Positions run along the shaft from the wheel's centreline, plus toward the motor.
- Drives a 30-tooth bronze wheel, one tooth a turn, right-hand. Wheel axis 63 away, pitch diameter 94.5, axial module 3.15, 20 degrees, backlash 0.25.
- Motor shaft 24 x 50 with an 8 mm key plugs in; its shoulder is at 102, which the part must not reach. The motor's spigot enters a recess from 98 to 102; if the part ends in there, the motor's end shield must be dished inside the spigot.
- Taper roller cones: bore 25 from -59.75 to -41.75; bore 40 from 55 to 74.
- A 40 mm seal runs from 91 to 98.
- Goes in from the motor end, lifted 7 over the wheel's teeth, through a bore 65 across as far as 48 and 52 beyond. It is lowered into mesh one turn, 9.9, short of home and screwed in.
- Loads: 8.9 Nm at 1,400 rpm, thrust 4.0 kN either way, 1.5 kN away from the wheel, 0.57 kN sideways.
- Runs in oil at up to 90 °C.
- The maker has no thread grinder. 20,000 a year.

Hard, smooth flanks are needed, yet the thread can't be ground after hardening. So the shaft is turned from tempered 31CrMoV9, threaded to size, nitrided and polished; nitriding needs no quench, which would distort it. Only journals and bore are ground.

The thread has a pitch diameter of 31.5, 37.8 over the tips and 23.6 at the root. On each side the shaft drops to 23.5, just under the root, to let the thread tool run out. At the motor end the groove runs on to 34.6, and the edge of its floor to 35.8. So the cone that rises to the collar starts at 37, and the fillet at its foot at 36.1; a cone from 35 would be nicked there by about 0.7 mm. Between bearings centred at -51 and 64.5 the mesh bends it with about 79 Nm, or some 60 MPa at the root.

The motor end is 40 mm outside with a 24 mm bore. It stops at 100.5, which is 1.5 short of the motor shaft's shoulder but inside the recess for the motor's spigot. So only a motor with its end shield dished inside the spigot will do: a flat one, level with a 3.5 mm spigot, would foul the turning shaft by 2 mm. At the journal's relief 3.9 mm of steel is left outside the keyway's corners. Behind the keyway a 32 mm recess gives the slotting tool room for chips; it lies under the 47 mm collar, where the wall is thick. The seal's track is 0.05 under nominal, so the bearing passes without scoring it.

The model, in build123d:

```python
"""Worm shaft."""

import math
from build123d import *

CENTRES, MODULE, TEETH, PRESSURE_ANGLE, BACKLASH = 63, 3.15, 30, 20, 0.25  # the module is axial; the lead angle is 5.7 degrees
LEAD, WHEEL_R = math.pi * MODULE, MODULE * TEETH / 2
WORM_R = CENTRES - WHEEL_R
WORM_TIP_R, WORM_ROOT_R = WORM_R + MODULE, WORM_R - 1.25 * MODULE
GROOVE_FLOOR = LEAD / 2 + BACKLASH - 2.5 * MODULE * math.tan(math.radians(PRESSURE_ANGLE))
DRAFT = 1.5
ROLLER_FIT = 0.02
INPUT_BEARING, TAIL_BEARING = (40, 68, 19, 19, 14.5, 14, 28.2), (25, 52, 19.25, 18, 15, 21, 18.8)
INPUT_CUP_X, TAIL_CUP_X = 74, -61  # the backs of the bearings' outer rings, which face outward
INPUT_SHOULDER_X, TAIL_SHOULDER_X = INPUT_CUP_X - INPUT_BEARING[2], TAIL_CUP_X + TAIL_BEARING[2]
SHAFT_D = 40
TRACK_D = SHAFT_D - 0.05  # the bearings pass over the seals' tracks without scoring them
WORM_END_X, WORM_TAIL_X, THREAD_HALF, WAIST_D, CENTRE_HOLE = 100.5, -61, 22, 23.5, 4
COLLAR_D, COLLAR_X, WAIST_X, TAIL_COLLAR_D, TAIL_COLLAR_X = 47, 47, 37, 31, -40  # the waist outruns the thread's groove, which ends at 35.8
INPUT_BORE, INPUT_DEPTH, INPUT_DRILL, INPUT_KEY_TO, CHIP_ROOM, INPUT_CHAMFER = 24, 51, 23, 15.3, 4, 1
KEY_W = 8


def lean(height, angle=DRAFT):
    return abs(height) * math.tan(math.radians(angle))


def revolved(*corners):
    """A body round Z from corners (r, z) or (r, z, fillet)."""
    with BuildPart() as body:
        with BuildSketch(Plane.XZ) as section:
            Polygon(*[c[:2] for c in corners], align=None)
            for r, z, radius in (c for c in corners if len(c) == 3):
                fillet(section.vertices().sort_by_distance((r, z, 0))[0], radius)
        revolve(axis=Axis.Z)
    return body.part


def bore(d, start, end):
    return revolved((0, start), (d / 2, start), (d / 2, end), (0, end))


def drilled(d, mouth, end):
    """A blind hole along Z with the point of a 140 degree drill."""
    return revolved((0, mouth), (d / 2, mouth), (d / 2, end), (0, end + math.copysign(lean(d / 2, 20), end - mouth)))


def journal(d, fit, end, shoulder, bearing=None):
    """A ground bearing seat as (r, z): lead-in, a seal's track if the bearing's width is given, seat, and the relief at its shoulder."""
    r, way, lead_in = (d + fit) / 2, math.copysign(1, shoulder - end), d / 25
    first = TRACK_D / 2 if bearing else r
    track = [(first, shoulder - way * (bearing + 1)), (r, shoulder - way * bearing)] if bearing else []
    return [(first - lead_in / 2, end), (first, end + way * lead_in), *track,
            (r, shoulder - way * 2.5), (r - 0.3, shoulder - way * 1.3), (r - 0.3, shoulder, 0.6)]


TAIL_JOURNAL = journal(TAIL_BEARING[0], ROLLER_FIT, WORM_TAIL_X, TAIL_SHOULDER_X)
INPUT_JOURNAL = journal(SHAFT_D, ROLLER_FIT, WORM_END_X, INPUT_SHOULDER_X, INPUT_BEARING[3])
THREAD_FOOT = THREAD_HALF + WORM_TIP_R - WAIST_D / 2
WORM_BODY = [(TAIL_COLLAR_D / 2, TAIL_SHOULDER_X), (TAIL_COLLAR_D / 2, TAIL_COLLAR_X), (WAIST_D / 2, TAIL_COLLAR_X + (TAIL_COLLAR_D - WAIST_D) / 2, 1),
             (WAIST_D / 2, -THREAD_FOOT, 1), (WORM_TIP_R, -THREAD_HALF), (WORM_TIP_R, THREAD_HALF), (WAIST_D / 2, THREAD_FOOT, 1),
             (WAIST_D / 2, WAIST_X, 2), (COLLAR_D / 2, COLLAR_X), (COLLAR_D / 2, INPUT_SHOULDER_X)]
INPUT_MOUTH = [(INPUT_BORE / 2 + INPUT_CHAMFER, WORM_END_X), (INPUT_BORE / 2, WORM_END_X - lean(INPUT_CHAMFER, 60))]  # leads the motor shaft in

floor, top = WORM_END_X - INPUT_DEPTH, WORM_TIP_R + 0.5
wide = GROOVE_FLOOR / 2 + lean(top - WORM_ROOT_R, PRESSURE_ANGLE)
with BuildPart() as turn:
    with BuildLine():
        path = Helix(LEAD, LEAD, WORM_R)
    with BuildSketch(Plane.XZ):
        Polygon((WORM_ROOT_R, -GROOVE_FLOOR / 2), (top, -wide), (top, wide), (WORM_ROOT_R, GROOVE_FLOOR / 2), align=None)
    sweep(path=path, is_frenet=True)
with BuildPart() as worm:
    add(revolved((0, WORM_TAIL_X + CENTRE_HOLE), (lean(CENTRE_HOLE, 30), WORM_TAIL_X), *TAIL_JOURNAL, *WORM_BODY, *INPUT_JOURNAL[::-1],
                 *INPUT_MOUTH, (INPUT_BORE / 2, floor), (0, floor)))
    for k in range(-4, 3):
        add(Pos(0, 0, (k + 0.5) * LEAD) * turn.part, mode=Mode.SUBTRACT)
    add(drilled(INPUT_DRILL, WORM_END_X, floor), mode=Mode.SUBTRACT)
    add(bore(2 * INPUT_KEY_TO + 1.4, floor, floor + CHIP_ROOM), mode=Mode.SUBTRACT)  # run-out of the keyway
    with Locations((0, 0, floor + CHIP_ROOM)):
        Box(INPUT_KEY_TO, KEY_W, INPUT_DEPTH, align=(Align.MIN, Align.CENTER, Align.MIN), mode=Mode.SUBTRACT)

result = worm.part
```
